This piece goes under a foam jet's airframe and, with its belly, forms the air passages of two fans. Axes in mm: x from the centre line, y aft from the nose tip, z up.

- Fan rings, 33.4 diameter, 18 long: x ±37.5, z −13, y 338 to 356. Airframe blocks hold their upper halves and end at z −13.
- Between the ducts the belly has a recess about 28.4 wide at its skin, closing by 2° a side to a ceiling at z −7.5, from y 257 to the tail. A cable trench above it must be closed.
- Servos reach down to z −9.4 at x 55 to 70, y 354 to 371.
- A 2 × 2 rod lies along the keel as far as y 293.
- The tail's edge runs from y 448 to 465.

Each fan sweeps 619 mm² and gives 0.5 N. Stay within x ±75 and above z −40. Keep it light and able to take grass landings. Tools open straight, without slides. We need 50,000 a year.

Two closed tubes could not leave a tool without slides, so both channels are open at the top and the belly becomes their roof. EPP bead foam, steam-moulded, is light and springs back after a scrape.

Walls and floor are about 5 mm thick at the mouth and the exit. The walls are thicker beside the throat, and 3 mm remain under each fan ring. The channel is about 45 mm wide at the mouth, narrows to a round throat of 31 mm, and flattens to an exit of about the fan's swept area. The ring's seat is wider than the throat, which leaves shoulders that hold the ring fore and aft. Side walls lean outward so that they leave the core.

A web about 28.2 mm wide joins the ducts, fills the belly's recess with 0.1 mm to spare on each side, and shuts the cable trench. Notches clear the servos, and a groove takes the keel rod. The ends are raked, the rear one by 18° under the tail's edge.

The model, in FreeCAD:

```python
"""Duct moulding."""

import math
import FreeCAD as App
import Part
from FreeCAD import Vector

SPAN, LENGTH, NOSE_Y = 325, 465, 66
EDGE = [  # half-width, height of the edge, length of its rounding
    (66, 22, 2, 11), (110, 34.5, 2, 16), (160, 48.5, 2, 22), (210, 63, 1.8, 28), (238, 70.5, 1.3, 30), (254, 73.5, 0.9, 30),
    (272, 75, 0.3, 30), (286, 81.5, -0.3, 32), (307, 101, -1.1, 34), (343, 136, -2.5, 32), (366, 158.5, -3.4, 24),
    (384, 164.5, -3.6, 12), (410, 164.5, -3.6, 9), (470, 164.5, -3.6, 9)]
WING = [  # upper face at the root and at the tip, lower face at the root and at the tip
    (66, 5.5, 5.5, -1, -1), (130, 7, 6, -1, -2), (200, 8.8, 5, -1.2, -3), (280, 8.4, 2, -1.7, -4.5), (331, 7.8, 0.5, -2.9, -5.3),
    (372, 5.8, -0.9, -4.8, -5.6), (400, 3, -1.7, -6, -6), (424, 0.5, -2.5, -6.2, -5.8), (448, -1.4, -2.8, -4.7, -5.4), (470, -2, -3, -4.5, -5.4)]
SPINE = [  # height, half-width, and how hollow its flanks are
    (66, 22.5, 22, 1.4), (95, 27, 30, 1.6), (130, 30.2, 40, 1.75), (155, 30.6, 45, 1.85), (195, 28.5, 47, 2), (226, 25.5, 48, 2),
    (257, 22, 44, 2), (290, 19, 35, 2), (332, 15, 28, 2), (380, 10, 26, 2), (428, 4.5, 28, 2), (470, 0, 34, 2)]
KEEL = [  # depth, half-width, and how hollow its flanks are
    (66, -10.4, 22, 1.4), (120, -11.7, 36, 1.9), (200, -12.7, 42, 2), (293, -13.8, 47, 2), (384, -14.5, 58, 2), (470, -11.3, 68, 2)]
HUMP = [  # height over the wing and half-width of the hump over each duct
    (66, 0, 9), (246, 0, 10), (262, 4.2, 14), (280, 7.6, 19), (313, 10.2, 23), (340, 11, 24), (368, 10, 24), (398, 7.6, 23),
    (420, 5, 21), (440, 1.8, 19), (456, 0, 18), (470, 0, 18)]
HUMP_X, ROOT_X = 44.5, 65
SKIN_STATIONS, SKIN_POINTS = 41, 24
TIP_TRAIL_Y, ROOT_TRAIL_Y, TAIL_HALF, TAIL_R = 423.5, 448, 9, 20
TAIL_RAKE = 18  # under its thin edge the tail leans forward, and overhangs the exits
DRAFT = 2
GLUE = 0.05
FAN_X, FAN_Z = 37.5, -13
DUCT_OUT_X, DUCT_IN_X, DUCT_R = 67.5, 7, 6  # walls at z = 0
DUCT_FLOOR = [(240, -32.8), (365, -32.8), (428, -30.8), (475, -27.2)]  # under the fan's axis; it rises to the exit
DUCT_OUT_LEAN, DUCT_IN_LEAN, DUCT_FLOOR_LEAN, DUCT_TAPER = 4, 18, 4.3, 0.7
MOUTH_Y, MOUTH_RAKE, MOUTH_SKEW = 274, 38, 12.5
CHANNEL = [  # inner and outer wall at the fan's height, their leans, floor, its lean, corner radius
    (250, 16.5, 61.4, 18, 4, -27.8, 4.3, 2), (299, 16.5, 61.2, 18, 4, -27.8, 4.3, 2.2), (337, 22, 53, 2, 2, -28.5, 0, 14.6),
    (346, 22, 53, 2, 2, -28.5, 0, 14.6), (362, 22, 52, 2, 2, -28.5, 0, 14.4), (378, 22, 52.2, 2, 2, -28.5, 0, 14.4),
    (428, 16.5, 59.6, 18, 4, -26, 4.3, 2.6), (470, 16.5, 59.2, 18, 4, -22.8, 4.3, 2.5)]
SADDLE_X, SADDLE_Y, SADDLE_RAMP = 60.5, (332, 378), 31  # the airframe comes down to the fan's axis here
WEB_HALF, WEB_Y, WEB_TOP_Z, WEB_CROWN_R, WEB_GAP = 14, (258, 470), -7.5, 50, 0.1
SHROUD_Y = 338
SHROUD_LENGTH = 18
SHROUD_D = 33.4
DUCT_TOP_Z = 2
STRIP_Y, STRIP = (120, 293), (2, 2)
HINGE_X, HINGE_Y, HINGE_Z, HINGE_SWEEP = 80.5, 404.5, -3.3, 4.5
SLIT_X = 66.3
SLIT_Y = 401.5
SERVO_Y = -39.5
SERVO_Z = -1.9
SERVO = (17.2, 16.1, 8.3)
SERVO_TOWER = 3
SERVO_FACE_X = -4.3
SERVO_BACK_X, SERVO_DECK_X = SERVO_FACE_X - SERVO[0], SERVO_FACE_X - SERVO_TOWER
SERVO_ENDS = (SERVO_Y + SERVO[2] / 2 - SERVO[1], SERVO_Y + SERVO[2] / 2)


def tan(degrees):
    return math.tan(math.radians(degrees))


def sin(degrees):
    return math.sin(math.radians(degrees))


def cos(degrees):
    return math.cos(math.radians(degrees))


def along(rows, y):
    """A table's columns at y, on smooth curves that never overshoot its rows."""
    k = min(max(sum(r[0] <= y for r in rows) - 1, 0), len(rows) - 2)
    step = rows[k + 1][0] - rows[k][0]
    t, values = (y - rows[k][0]) / step, []
    for c in range(1, len(rows[0])):
        rates = [(b[c] - a[c]) / (b[0] - a[0]) for a, b in zip(rows, rows[1:])]
        slopes = [rates[0], *(2 * p * q / (p + q) if p * q > 0 else 0 for p, q in zip(rates, rates[1:])), rates[-1]]
        values.append((1 + 2 * t) * (1 - t) ** 2 * rows[k][c] + t * (1 - t) ** 2 * step * slopes[k]
                      + t * t * (3 - 2 * t) * rows[k + 1][c] + t * t * (t - 1) * step * slopes[k + 1])
    return values


def stations(first, last, count):
    return [first + (last - first) * k / (count - 1) for k in range(count)]


def about(middle, size):
    return middle - size / 2, middle + size / 2


def rounded_wire(corners, radii):
    """A closed wire round the corners, each with its own radius."""
    rounds = []
    for k, (corner, radius) in enumerate(zip(corners, radii)):
        if not radius:
            rounds.append([corner])
            continue
        back = (corners[k - 1] - corner).normalize()
        ahead = (corners[(k + 1) % len(corners)] - corner).normalize()
        half_angle = back.getAngle(ahead) / 2
        reach = radius / math.tan(half_angle)
        middle = (back + ahead).normalize() * (radius / math.sin(half_angle) - radius)
        rounds.append([corner + back * reach, corner + middle, corner + ahead * reach])
    edges = []
    for points, following in zip(rounds, rounds[1:] + rounds[:1]):
        if len(points) == 3:
            edges.append(Part.Arc(*points).toShape())
        edges.append(Part.LineSegment(points[-1], following[0]).toShape())
    return Part.Wire(edges)


def loft(wires):
    return Part.makeLoft(wires, True, False, False, 8)


def half_space(point, normal):
    """A large block on the side of a plane that its normal points to."""
    box = Part.makeBox(2000, 2000, 1000, Vector(-1000, -1000, 0))
    return box.transformed(App.Placement(point, App.Rotation(Vector(0, 0, 1), normal)).toMatrix())


def block(xs, ys, zs, radius=0, draft=DRAFT):
    """A block or a pocket with draft: full size at the first z, narrowing toward the second."""
    rims = []
    for z, inset in ((zs[0], 0), (zs[1], abs(zs[1] - zs[0]) * tan(draft))):
        x0, x1, y0, y1 = xs[0] + inset, xs[1] - inset, ys[0] + inset, ys[1] - inset
        corners = [Vector(x0, y0, z), Vector(x1, y0, z), Vector(x1, y1, z), Vector(x0, y1, z)]
        rims.append(rounded_wire(corners, [max(radius - inset, 0)] * 4))
    return Part.makeLoft(rims, True, True)


def link_frame():
    return App.Placement(Vector(HINGE_X, HINGE_Y, HINGE_Z), App.Rotation(Vector(0, 0, 1), -HINGE_SWEEP))


def strip_frame():
    """On the keel line at the belly strip's front end, y along it."""
    front, rear = (along(KEEL, y)[0] for y in STRIP_Y)
    pitch = math.degrees(math.atan2(rear - front, STRIP_Y[1] - STRIP_Y[0]))
    return App.Placement(Vector(0, STRIP_Y[0], front), App.Rotation(Vector(1, 0, 0), pitch))


def half_section(y, count=SKIN_POINTS):
    """Points of the station y from the spine round the edge to the keel: a wing with a rounded edge, a spine, a hump and a keel."""
    half, edge, run = along(EDGE, y)
    wing, (hump, hump_half), inner = along(WING, y), along(HUMP, y), min(half, 100)
    outer = [max(2 * k / count - 1, 0) for k in range(count + 1)]
    xs = [inner * sin(90 * k / count) + (half - inner) * (1 - (1 - t) ** 3 * (1 + 3 * t)) for k, t in enumerate(outer)]
    points = []
    for root, tip, (crest, reach, hollow), swell, row in ((*wing[:2], along(SPINE, y), hump, xs), (*wing[2:], along(KEEL, y), 0, xs[-2::-1])):
        for x in row:
            outboard = (x - ROOT_X + math.hypot(x - ROOT_X, 10)) / 2 / (SPAN / 2 - ROOT_X)
            rounding = math.sqrt(max(1 - max(1 - (half - x) / run, 0) ** 2, 0))
            ridge = max(cos(90 * min(x / min(reach, half), 1)), 0) ** hollow
            bulge = max(1 - abs((x - HUMP_X) / hump_half) ** 3, 0) ** 2
            points.append(Vector(x, y, edge + (root + (tip - root) * outboard - edge) * rounding + (crest - root) * ridge + swell * bulge))
    return points


def level_spline(points):
    """A cubic spline through the points at equal knot steps, level at both ends."""
    level, last = Vector(points[1].x, 0, 0), len(points) - 1
    # The poles solve a tridiagonal system, from the last one back
    pivots, rests = [2.0], [points[0] * 3 + level]
    for k in range(1, last + 1):
        pivot, rest = (4.0, points[k] * 6) if k < last else (2.0, points[k] * 3 + level)
        rests.append(rest - rests[-1] * (1 / pivots[-1]))
        pivots.append(pivot - 1 / pivots[-1])
    solved = [rests[-1] * (1 / pivots[-1])]
    for pivot, rest in zip(pivots[-2::-1], rests[-2::-1]):
        solved.append((rest - solved[-1]) * (1 / pivot))
    poles = [points[0], points[0] + level * (1 / 3), *solved[-2:0:-1], points[-1] + level * (1 / 3), points[-1]]
    curve = Part.BSplineCurve()
    curve.buildFromPolesMultsKnots(poles, [4] + [1] * (last - 1) + [4], [float(k) for k in range(last + 1)], False, 3)
    return curve.toShape()


def half_skin():
    """A loft through all stations; each is level at the spine and the keel, so that the halves meet smoothly."""
    wires = []
    for y in stations(NOSE_Y, LENGTH + 2, SKIN_STATIONS):
        points = half_section(y)
        wires.append(Part.Wire([level_spline(points), Part.LineSegment(points[-1], points[0]).toShape()]))
    return loft(wires)


def plan_outline():
    """The clipped tips and the trailing edge, which ends in a short flat."""
    side = [(SPAN / 2 + 0.4, 0), (SPAN / 2 + 0.4, TIP_TRAIL_Y + 0.4), (SLIT_X, ROOT_TRAIL_Y + 0.4), (TAIL_HALF, LENGTH + 0.3)]
    corners = [Vector(x, y, 0) for x, y in side + [(-x, y) for x, y in side[::-1]]]
    return Part.Face(rounded_wire(corners, [0, 0, 0, TAIL_R, TAIL_R, 0, 0, 0]))


def tail_rake():
    """What is cut away under the tail between the elevons, from the hinge's level down."""
    down = Vector(0, -tan(TAIL_RAKE), -1)
    area = Part.makePlane(2 * SLIT_X + 0.6, LENGTH - SLIT_Y + 30, Vector(-SLIT_X - 0.3, SLIT_Y, 0))
    rake = area.cut(plan_outline()).Faces[0].extrude(down * 50)
    return rake.translated(Vector(0, -0.4, HINGE_Z) - down * 10)


def trough(y, inner, outer, lean_in, lean_out, floor, lean, radius, top):
    """A duct's section at y: two leaning walls and a sloping floor, with round corners between them."""
    low = [floor + (x - FAN_X) * tan(lean) for x in (inner, outer)]
    corners = [Vector(inner - (z - FAN_Z) * tan(lean_in), y, z) for z in (top, low[0])]
    corners += [Vector(outer + (z - FAN_Z) * tan(lean_out), y, z) for z in (low[1], top)]
    return rounded_wire(corners, [0, radius, radius, 0])


def channel():
    """The air passage in the duct moulding: a trapezoid mouth, a round throat, and a flat exit of the fan's swept area."""
    return loft([trough(y, *along(CHANNEL, y), 6) for y in stations(CHANNEL[0][0], CHANNEL[-1][0], 18)])


def saddle():
    """The block that carries the upper half of the fan's seat, and locates the duct moulding."""
    rims = [(SADDLE_X, SADDLE_Y[0], SADDLE_Y[1], FAN_Z), (SADDLE_X + 0.7, SADDLE_Y[0] - SADDLE_RAMP, SADDLE_Y[1] + SADDLE_RAMP, 0)]
    wires = []
    for x, a, b, z in rims:
        corners = [Vector(WEB_HALF - 4, a, z), Vector(x, a, z), Vector(x, b, z), Vector(WEB_HALF - 4, b, z)]
        wires.append(Part.makePolygon(corners + corners[:1]))
    return Part.makeLoft(wires, True, True)


def web_outline(gap=0):
    return block(about(0, 2 * (WEB_HALF + 0.3 - gap)), (WEB_Y[0] - 0.6 + gap, WEB_Y[1] + 0.1), (-17, WEB_TOP_Z), 1.2 - gap)


def fan_seat():
    return Part.makeCylinder(SHROUD_D / 2 + GLUE, SHROUD_LENGTH + 0.2, Vector(FAN_X, SHROUD_Y - 0.1, FAN_Z), Vector(0, 1, 0))


def strip_groove():
    groove = block(about(0, STRIP[0] + 0.5), (-0.3, STRIP_Y[1] - STRIP_Y[0] + 0.3), (-2, STRIP[1] + 0.2))
    return groove.transformed(strip_frame().toMatrix())


def duct_blank(outline):
    """The outside of one duct, and half the web within its outline."""
    outlines, crowns = [], []
    for y in stations(DUCT_FLOOR[0][0], DUCT_FLOOR[-1][0], 12):
        inner, outer = DUCT_IN_X - FAN_Z * tan(DUCT_IN_LEAN), DUCT_OUT_X + FAN_Z * tan(DUCT_OUT_LEAN) - (y - MOUTH_Y) * tan(DUCT_TAPER)
        outlines.append(trough(y, inner, outer, DUCT_IN_LEAN, DUCT_OUT_LEAN, *along(DUCT_FLOOR, y), DUCT_FLOOR_LEAN, DUCT_R, DUCT_TOP_Z))
        crowns.append(Part.Wire([Part.makeCircle(WEB_CROWN_R, Vector(0, y, along(KEEL, y)[0] + WEB_CROWN_R), Vector(0, 1, 0))]))
    web = outline.common(loft(crowns)).common(half_space(Vector(0, 0, 0), Vector(1, 0, 0)))
    # The raked mouth and the raked exit
    duct = loft(outlines).common(half_space(Vector(DUCT_OUT_X, MOUTH_Y, 0), Vector(-tan(MOUTH_SKEW), 1, tan(MOUTH_RAKE))))
    return duct.fuse(web).cut([tail_rake(), strip_groove()])


def duct_half():
    notch = block((SERVO_BACK_X, SERVO_DECK_X + 2), (SERVO_ENDS[0] - 0.4, SERVO_ENDS[1] + 0.4), (5, SERVO_Z - SERVO[2] / 2))
    notch = notch.transformed(link_frame().toMatrix())
    belly = half_skin().fuse(saddle()).cut(web_outline())
    half = duct_blank(web_outline(WEB_GAP)).common(half_space(Vector(0, MOUTH_Y, 0), Vector(0, -tan(1.2), -1)))
    half = half.cut([channel(), fan_seat(), notch])
    return half.cut(belly.translated(Vector(0, 0, -GLUE)))


def make_duct_moulding():
    """Two open channels on a web; the airframe's belly closes them."""
    half = duct_half()
    return half.fuse(half.mirror(Vector(0, 0, 0), Vector(1, 0, 0))).removeSplitter()


result = make_duct_moulding()
Part.show(result)
```
